A printer's two roll holders slide apart equally, because each has a rack under the floor and both mesh with one pinion. Design the rack; 100,000 a year.

Origin: the pinion's axis, at the floor's underside. The pinion is nylon, module 1, 18 teeth, from 0.5 to 2.8 below. The floor is 2.2 thick, with a slot 7 wide, centred 15.5 to the side and running from x −45.6 to 78.8. The holder stands on the floor with 0.15 clearance. Its inner face is at x 20.5 when closed and moves 44 outward; its foot is 14.3 thick, with 2.9 mm screws 4.5 and 11 behind that face. The base lies 5.6 below the floor's underside.

A closing spring, 4.5 across, pulls inward with up to 3 N along a line 26 to the side. Users push the holder 82 above the floor's underside, and it mustn't jam. A 30 N shove can pass through the teeth.

Jamming is the danger. Pushed 82 up, a holder guided only over its own 14 mm foot would meet friction of 2 x 0.15 x 82 / 14, more than the push itself. So the rack runs 78 inward from the holder's face and bears only at its two ends, about 82 apart. Both have pads against the floor; under an inward push the tail sinks instead, until its keels rest on the base. Friction then takes 0.3 of the push and the holder slides. Between the pads the top is relieved by 0.8.

It is moulded in acetal, which slides well on the floor, greased, and is an unlike partner for the nylon pinion. The 23 teeth cover the 44 of travel. At 30 N a tooth 1.8 wide, 2.4 thick at the root and 2.25 high sees 39 MPa, against about 65 at yield.

A rail 6.6 wide rises through the slot and carries the holder's seat, and its ends meet the slot's ends as stops. Two keels below end 0.5 above the base. An ear at the side has a 2 mm hole for the spring.

CAD program (FreeCAD, mm):

```python
"""Rack. x = 0 lies under the holder's face, y = 0 on the pinion's axis, z = 0 at the teeth's underside, 2.8 below the floor's underside. It runs greased, and bears only at its two ends, so that the holder can't cock."""

import FreeCAD as App
import Part
from FreeCAD import Vector
from math import pi, radians, tan

WALL = 2.2
UNDER = 2
DRAFT = 0.6
PLAY = 0.3
FLOOR = UNDER + WALL
CLEAR = 3.2
ROLL_Z = 64
NARROWEST = 40
THRUST = 0.5
WELL_Z = 12
HOLDER_X = NARROWEST / 2 + THRUST
HOLDER_SCREWS = (4.5, 11)
HOLDER_FOOT = WELL_Z + 0.15 - ROLL_Z
RACK_MODULE, PINION_TEETH, RACK_TEETH, RACK_T, RACK_RELIEF, RACK_TAIL, RACK_END = 1, 18, 23, 2.6, 0.8, 78, 14.3
RAIL_Y, RAIL_W, RAIL_IN, RAIL_RISE = 15.5, 6.6, 66, 1.3
RACK_Z = WELL_Z - WALL - 0.2 - RACK_T
COIL_Y = 26
BACKLASH = 0.16
EYE_D = 2
SIDES = (-1, 1)


def block(w, l, z0, z1, at):
    """Blocks of w x l from z0 to z1."""
    return [Part.makeBox(w, l, z1 - z0, Vector(x - w / 2, y - l / 2, z0)) for x, y in at]


def post(d, z0, z1, at):
    """Round bosses or holes of diameter d from z0 to z1."""
    return [Part.makeCylinder(d / 2, z1 - z0, Vector(x, y, z0)) for x, y in at]


def rectangle(w, l, z):
    """Outline of w x l at height z."""
    x, y = w / 2, l / 2
    return Part.makePolygon([Vector(-x, -y, z), Vector(x, -y, z), Vector(x, y, z), Vector(-x, y, z), Vector(-x, -y, z)])


def rounded(w, l, r, z):
    """Outline of w x l at height z, with corners of radius r."""
    x, y = w / 2 - r, l / 2 - r
    corners = ((x, y, 0), (-x, y, 90), (-x, -y, 180), (x, -y, 270))
    arcs = [Part.makeCircle(r, Vector(cx, cy, z), Vector(0, 0, 1), a, a + 90) for cx, cy, a in corners]
    edges = []
    for arc, following in zip(arcs, arcs[1:] + arcs[:1]):
        edges += [arc, Part.makeLine(arc.Vertexes[-1].Point, following.Vertexes[0].Point)]
    return Part.Wire(edges)


pitch, line, top, web = pi * RACK_MODULE, RACK_MODULE * PINION_TEETH / 2, WELL_Z - RACK_Z, RACK_T - RACK_RELIEF
flank = lambda y: (pitch - BACKLASH) / 4 + (y - line) * tan(radians(20))
tip, root, back, free = line - RACK_MODULE, line + 1.25 * RACK_MODULE, RAIL_Y + 7, 2 * HOLDER_X - 2
teeth = [(-HOLDER_X + k * pitch + s * flank(y), y) for k in range(7 - RACK_TEETH, 7) for s, y in ((-1, root), (-1, tip), (1, tip), (1, root))]
ear = [(RACK_END, root), (RACK_END, COIL_Y + 3), (RACK_END - 7, COIL_Y + 3), (RACK_END - 7, back), (-RACK_TAIL, back), (-RACK_TAIL, root)]

outline = Part.makePolygon([Vector(x, y, 0) for x, y in teeth + ear + teeth[:1]])
rack = Part.Face(outline).extrude(Vector(0, 0, web))
ear_corners = [e for e in rack.Edges if e.BoundBox.ZLength > web / 2 and e.BoundBox.YMin > COIL_Y + 2]
rack = rack.makeFillet(2, ear_corners)

parts = []
for x, l in (RACK_END / 2, RACK_END), (3 - RACK_TAIL, 6):  # pads
    parts += block(l, back - root, web, RACK_T, [(x, (back + root) / 2)])
parts += block(RAIL_IN + RACK_END, RAIL_W, web, top - 0.2, [((RACK_END - RAIL_IN) / 2, RAIL_Y)])
parts += block(RACK_END, RAIL_W, web, ROLL_Z + HOLDER_FOOT - RACK_Z, [(RACK_END / 2, RAIL_Y)])  # the holder's seat
parts += block(free - PLAY, RAIL_W, top - 0.2, top + RAIL_RISE, [(-(free + PLAY) / 2, RAIL_Y)])

# keels, which narrow downward by their draft
keel_z = FLOOR + 0.5 - RACK_Z
keel_less = abs(keel_z) * tan(radians(DRAFT))
keel = Part.makeLoft([
    rectangle(RACK_TAIL + RACK_END, 1.9, 0),
    rectangle(RACK_TAIL + RACK_END - 2 * keel_less, 1.9 - 2 * keel_less, keel_z),
], True, True)
for s in SIDES:
    parts.append(keel.translated(Vector((RACK_END - RACK_TAIL) / 2, RAIL_Y + 4.2 * s, 0)))

# the rail's pocket narrows downward by its draft
depth = top + RAIL_RISE - web
less = depth * tan(radians(DRAFT))
w, l = RAIL_IN - 3.6, RAIL_W - 3.8
mouth = rounded(w, l, 1, 0)
bed = rounded(w - 2 * less, l - 2 * less, 1 - less, -depth)
pocket = Part.makeLoft([mouth, bed], True, True).translated(Vector(-RAIL_IN / 2, RAIL_Y, top + RAIL_RISE))

holes = post(CLEAR - 0.1, 0, top + 1, [(x, RAIL_Y) for x in HOLDER_SCREWS])
holes += post(EYE_D, 0, RACK_T, [(RACK_END - 4.4, COIL_Y)])  # takes the spring's hook

rack = rack.multiFuse(parts).removeSplitter()
rack = rack.cut([pocket] + holes).removeSplitter()

result = rack
Part.show(result)
```
